- Closes a robot base from below and carries the electrics inside it.
- Datum: the middle of the plate, x and y along its sides, seen from above.
- The base has a recess 188 × 112, corner radius 12, 5 mm deep from the table, with M4 threads at x 0 and ±75, y ±50. Nothing may touch the table.
- A circuit board stands 8 mm above the underside on M3 supports at (−40, −37), (−40, 13), (8, −37) and (8, 13). It earths its cable shields through them.
- A connector block is screwed on from below with M3 at (−28, 31) and (12, 31).
- An M4 earth lead ends at (36, 30).
- The load is the plugs being pushed in. Dry, indoors; 600 a year.

The plate is lid, mounting board and earth conductor in one. Laser-cut DC01, 2 mm thick, does all three, and takes pressed-in nuts and standoffs. It is zinc plated instead of painted, so that shields and earth lead make contact.

At 186.8 × 110.8 mm with 11.4 mm corners, it has 0.6 mm of play all round. In the 5 mm recess its underside lies 3 mm above the table. An M4 button head is 2.2 mm high, so 0.8 mm stays free.

Six 4.5 mm holes hold the plate. Four 4.2 mm holes take pressed-in standoffs for the board, and a 5.4 mm hole takes the clinch nut of the earth screw, so nobody has to hold a nut inside. Two 3.4 mm holes let the connector's screws in from below.

The part in build123d (millimetres):

```python
"""Bottom plate."""

import math
from collections import namedtuple
from build123d import *

def tan(angle):
    return math.tan(math.radians(angle))


def polar(r, angle, about=(0, 0)):
    return (about[0] + r * math.cos(math.radians(angle)), about[1] + r * math.sin(math.radians(angle)))


def both_sides(*points):
    return [(x, side * y) for x, y in points for side in (1, -1)]


def carried(points, about, angle):
    """Points of a piece that stands at "about", turned by angle."""
    return [polar(v, angle + 90, polar(u, angle, about)) for u, v in points]


CLEARANCE = {2.5: 2.9, 3: 3.4, 4: 4.5, 5: 5.5, 8: 9, 10: 10.5}
CLINCH_HOLE, STANDOFF_HOLE = 5.4, 4.2
SHEET = 2
Tapped = namedtuple("Tapped", "points size depth through", defaults=[False])
PANEL_GAP = 0.6
BOTTOM_SIZE = (188, 112, 12)
BOTTOM_THREADS = Tapped(both_sides((-75, 50), (0, 50), (75, 50)), 4, 7.2)
BOARD_AT = (-16, -12)
BOARD_HOLES = both_sides((-24, 25), (24, 25))
PLUG_AT = (-8, 31)
PLUG_SCREWS = [(-20, 0), (20, 0)]
EARTH_AT = (36, 30)


def chamfered(profile):
    """The corners of a profile; a third number chamfers that corner."""
    out = []
    for k, (r, z, *size) in enumerate(profile):
        here = Vector(r, z)
        cuts = [here + (Vector(*profile[j % len(profile)][:2]) - here).normalized() * size[0] for j in (k - 1, k + 1)] if size else [here]
        out += [(p.X, p.Y) for p in cuts]
    return out


def outline(corners):
    """A polygon; a third number rounds that corner."""
    with BuildSketch() as sketch:
        with BuildLine():
            Polyline([c[:2] for c in corners], close=True)
        make_face()
        for x, y, *radius in corners:
            if radius:
                fillet(sketch.vertices().sort_by_distance((x, y, 0))[0], radius[0])
    face = sketch.face()
    return face if face.normal_at().Z > 0 else -face


def spun(profile):
    """A solid of revolution about z, from its (r, z) corners."""
    return Solid.revolve(Plane.XZ * outline(chamfered(profile)), 360, Axis.Z)


def rounded(width, height, radius, at=(0, 0)):
    return Pos(*at) * outline([(x * width / 2, y * height / 2, radius) for x, y in ((1, 1), (-1, 1), (-1, -1), (1, -1))])


def level(z):
    return Plane.XY.offset(z)


def sink(tool, points, plane):
    with Locations(*[plane.location * Pos(*p) for p in points]):
        add(tool, mode=Mode.SUBTRACT)


def drill(points, diameter, depth, plane, point_angle=None):
    point = diameter / 2 / tan(point_angle / 2) if point_angle else 0
    sink(spun([(0, 0), (diameter / 2, 0), (diameter / 2, -depth), (0, -depth - point)]), points, plane)


def perforated(face, *groups):
    """A flat outline with round holes: (points, diameter), ..."""
    with BuildSketch() as sketch:
        add(face)
        for points, diameter in groups:
            with Locations(*points):
                Circle(diameter / 2, mode=Mode.SUBTRACT)
    return sketch.face()


def bottom_plate_flat():
    width, height, radius = BOTTOM_SIZE
    return perforated(rounded(width - 2 * PANEL_GAP, height - 2 * PANEL_GAP, radius - PANEL_GAP), (BOTTOM_THREADS.points, CLEARANCE[4]),
                      (carried(PLUG_SCREWS, PLUG_AT, 0), CLEARANCE[3]))


with BuildPart() as plate:
    extrude(bottom_plate_flat(), SHEET)
    drill(carried(BOARD_HOLES, BOARD_AT, 0), STANDOFF_HOLE, SHEET, level(SHEET))
    drill([EARTH_AT], CLINCH_HOLE, SHEET, level(SHEET))

result = plate.part
```
